Roller chains run in loops behind a conveyor's side guide, and hands and lumps of cement must be kept out of them. Take the guide's back face and the floor as datums. The rollers' rims stand out 7 mm behind the face and reach 139.5 mm high; the chains lie 18 to 57 mm behind it and reach 138 mm high; the roller brackets reach 95 mm back and 130 mm high. A steel floor strip below has its top at 12 mm. Ribs that support the guide stand 106 mm behind its face, and pass over the chains at a height of 150 mm. Each piece covers half the guide, 1,285 mm. It carries no working load. The guide with all that is on it is lowered into place and lifted off for chain service. We need 120 a year.

With no load to carry, this is a cover, so 2 mm S235 sheet is enough: laser cut and folded once into an angle. The top is 106 deep and reaches from the guide to the ribs; the back is 136 high. The case is welded to guide and ribs, so it lifts off with them and needs no screws of its own.

The clearances follow from the sheet's inner faces. The top leaves 8.5 mm over the rollers' rims, 10 over the chains and 18 over the brackets, and the back leaves 9 mm behind the brackets. The lower edge stops 2 mm above the floor strip, so the case can't hold the guide off its seat when it is lowered.

The part in CadQuery (millimetres):

```python
"""Chain case.

x runs along the guide, y away from it and z up. Zero is the outer corner of back and top:
106 behind the guide's back face and 150 above the floor.
"""

import cadquery as cq

SILL_T = 12
GUIDE_Y = 1055
GUIDE_T = 4
GUIDE_L = 1285
CASE_Y, CASE_Z, CASE_T, CASE_FOOT = 1165, 150, 2, SILL_T + 2  # back and top of the chain case

front = GUIDE_Y + GUIDE_T - CASE_Y
foot = CASE_FOOT - CASE_Z
bend = 2 * CASE_T  # outer radius of the fold

result = (
    cq.Workplane("YZ")
    .moveTo(front, 0)
    .lineTo(-bend, 0)
    .tangentArcPoint((0, -bend), relative=False)
    .lineTo(0, foot)
    .lineTo(-CASE_T, foot)
    .lineTo(-CASE_T, -bend)
    .tangentArcPoint((-bend, -CASE_T), relative=False)
    .lineTo(front, -CASE_T)
    .close()
    .extrude(GUIDE_L)
)
```
